On a tracked robot, a spring pushes the frame of each swinging track unit outward to keep its track tight. This part carries the frame and slides in the unit's arm. Positions are from the drive axle, along the unit.

1. The channel in the arm is 24.2 mm wide and 20.2 mm high, and ends at 186 mm.
2. A spring of 19.4 mm outside diameter bears on the part at 146 mm with 1 kN.
3. A fixed 6 mm pin crosses the channel at 172 mm. It must stop the part after 16 mm of outward travel, and allow 2 mm inward.
4. The frame is 20 mm thick, in line with the channel. From 212 to 245 mm it offers a pocket 24.06 mm wide in half its thickness, with a 10 mm cross pin at 230 mm.
5. The outer wheel, at 445 mm, may take 580 N across the unit.
6. Mud and water reach it. Yearly need: 240.

The load decides the section. At the start of the frame's pocket the bending moment is 580 N × 233 mm = 135 N m. Only half the thickness is left there, 10 × 24 mm, which gives 135,000 / 960 = 141 MPa. Aluminium 7075-T6 carries that with a wide margin and weighs a third of steel.

The part is a bar of 24 × 20 mm and 99 mm long, milled and reamed. It has 0.1 mm of play on each side in the channel. The half lap lies in the frame's pocket, so the pocket's flanks take the bending and the 10 mm pin only has to hold the lap in place.

A 7 mm slot surrounds the stop pin. Its inner end meets the pin after exactly 16 mm outward. Inward it leaves 3.5 mm, more than the 2 mm asked. Hard anodising protects the sliding faces.

The part in build123d (millimetres):

```python
"""Slider."""

import math
from build123d import *

FRAME_HALF = 10
FRAME_PIN = 230
SLIDER_END = 146
SLIDER_HALF = 12
LAP = (212, 245)
RIDE_IN = 2
RIDE_OUT = 16
STOP_PIN = 172
AXES = {"x": Vector(1, 0, 0), "y": Vector(0, 1, 0), "z": Vector(0, 0, 1)}
CUT = Mode.SUBTRACT


def polar(r, angle, centre=(0, 0)):
    return centre[0] + r * math.cos(math.radians(angle)), centre[1] + r * math.sin(math.radians(angle))


def tangents(circles):
    """The outward normal of the straight run that leaves each circle (u, v, r), going round anticlockwise."""
    return [math.degrees(math.atan2(b[1] - a[1], b[0] - a[0]) - math.acos((a[2] - b[2]) / math.dist(a[:2], b[:2])))
            for a, b in zip(circles, [*circles[1:], circles[0]])]


def band(*circles):
    """The face inside a band drawn anticlockwise round circles (u, v, r)."""
    normals, edges = tangents(circles), []
    for k, (u, v, r) in enumerate(circles):
        start, sweep = normals[k - 1], (normals[k] - normals[k - 1]) % 360
        if r and 1e-6 < sweep < 360 - 1e-6:
            edges.append(Edge.make_three_point_arc(*(polar(r, start + sweep * t, (u, v)) for t in (0, 0.5, 1))))
        after = circles[(k + 1) % len(circles)]
        edges.append(Edge.make_line(polar(r, normals[k], (u, v)), polar(after[2], normals[k], after[:2])))
    return Face(Wire(edges))


def outline(*corners):
    """A polygon of corners (u, v), or (u, v, r) where it is rounded."""
    points, ends, edges = [Vector(c[0], c[1]) for c in corners], [], []
    for k, here in enumerate(points):
        r = corners[k][2] if len(corners[k]) > 2 else 0
        back, ahead = (points[k - 1] - here).normalized(), (points[(k + 1) % len(points)] - here).normalized()
        half = math.radians(back.get_angle(ahead)) / 2
        ends.append((here + back * r / math.tan(half), here + ahead * r / math.tan(half)))
        if r:
            edges.append(Edge.make_three_point_arc(ends[k][0], here + (back + ahead).normalized() * (r / math.sin(half) - r), ends[k][1]))
    edges += [Edge.make_line(ends[k - 1][1], ends[k][0]) for k in range(len(points)) if (ends[k - 1][1] - ends[k][0]).length > 1e-6]
    return Face(Wire.combine(edges)[0])


def box(u0, u1, v0, v1, r=0):
    return outline((u0, v0, r), (u1, v0, r), (u1, v1, r), (u0, v1, r))


def disc(d, at=(0, 0)):
    return Face(Wire.make_circle(d / 2, Plane((*at, 0))))


def pad(axis, start, end, *faces, mode=Mode.ADD):
    """Sketches the faces across an axis, and extrudes them from start to end."""
    with BuildSketch({"x": Plane.YZ, "y": Plane.XZ, "z": Plane.XY}[axis].offset(-start if axis == "y" else start)) as sketch:
        add(list(faces))
    extrude(sketch.sketch, amount=abs(end - start), dir=AXES[axis] * (end - start), mode=mode)


def pocket(axis, start, end, *faces):
    pad(axis, start, end, *faces, mode=CUT)


with BuildPart() as slider:
    pad("z", -FRAME_HALF, FRAME_HALF, outline((SLIDER_END, -SLIDER_HALF, 1), (LAP[1], -SLIDER_HALF, 6), (LAP[1], SLIDER_HALF, 6), (SLIDER_END, SLIDER_HALF, 1)))
    pocket("z", 0, FRAME_HALF, box(LAP[0] - 0.1, LAP[1], -SLIDER_HALF, SLIDER_HALF))
    pocket("z", -FRAME_HALF, 0, disc(10, (FRAME_PIN, 0)))
    pocket("z", -FRAME_HALF, FRAME_HALF, band((STOP_PIN - RIDE_OUT + 0.5, 0, 3.5), (STOP_PIN + RIDE_IN + 1, 0, 3.5)))

result = slider.part
```
